- Plain bearing for the upper end of a gear shaft in a servo, 20,000 a year.
- Datum: the shaft's shoulder, 5.0 across, z up, mm.
- The journal above it is hardened and ground, 3.97 across and 3.9 long, with a 0.2 chamfer at its end. The shoulder needs 0.1 of end play and something to run against.
- The bearing sits in a blind hole in a glass-filled nylon cover, moulded to suit. The boss is 11 across, and the cover's outer face is at z 5.2; at least 1 mm of plastic must remain there.
- Up to 870 N sideways at stall, from either side; 155 rpm at most.
- Greased once, at assembly. It mustn't turn or creep in the plastic.

High load at low speed, with one filling of grease, suits phosphor bronze on a hardened journal. Nylon alone would creep under 870 N.

The bush is 4 mm long with a 4.0 bore, which gives the journal 0.03 mm of play. Lead-in and chamfer leave 3.45 mm in contact: 870 / (4 × 3.45) = 63 MPa. A bush 3 mm long would bear about 76 MPa. From z 0.1 it ends at 4.1 and leaves 1.1 mm of plastic above.

The outside is 6.045 for a 6.0 hole. It has a straight knurl to bite into the moulding, and is chamfered 0.2 at both ends to start straight. A plain outside would hold by its press fit alone; as the nylon creeps that slackens, and the bush could turn. The knurl has 24 grooves 0.12 deep, and measures 6.045 over the crests. These bite 0.02 mm into the moulding on each side, and the nylon creeps into the grooves. The crests are flat, and leave about 70% of the outside to bear on the nylon. Turning, knurling and reaming in one set-up keep the bore true to the outside.

The lead-in at the mouth is only 0.15, so a bronze ring from 4.3 mm outwards is left for the shoulder to run on.

The model, in CadQuery:

```python
"""Third bush, drawn upside down to the brief: its mouth, which faces the shoulder, is at z 4 here, and z 0 is its inner end, at the brief's z 4.1."""

import cadquery as cq

THIRD_SHAFT_HEAD = 4  # the journal's nominal diameter
EDGE = 0.2  # chamfer on the outside, at both ends
BORE, OUTSIDE, LENGTH = THIRD_SHAFT_HEAD, 6, 4
BUSH_PRESS = 0.045
BUSH_KNURL, KNURL_GROOVES = 0.12, 24  # depth and number of the straight knurl's grooves, which keep the bush from turning in the nylon

# Straight knurl: grooves of 90 degrees, with flat crests between them
knurl = (
    cq.Workplane("XY")
    .polarArray((OUTSIDE + BUSH_PRESS) / 2, 180 / KNURL_GROOVES, 360, KNURL_GROOVES)
    .polygon(4, 2 * BUSH_KNURL)
    .extrude(LENGTH)
)

result = (
    cq.Workplane("XY")
    .circle((OUTSIDE + BUSH_PRESS) / 2)
    .extrude(LENGTH)
    .edges("%CIRCLE")
    .chamfer(EDGE)
    .cut(knurl)
    .faces(">Z")
    .workplane(origin=(0, 0, 0))
    .hole(BORE)
    .faces(">Z")
    .edges(cq.selectors.RadiusNthSelector(0))
    .chamfer(0.15)
)
```
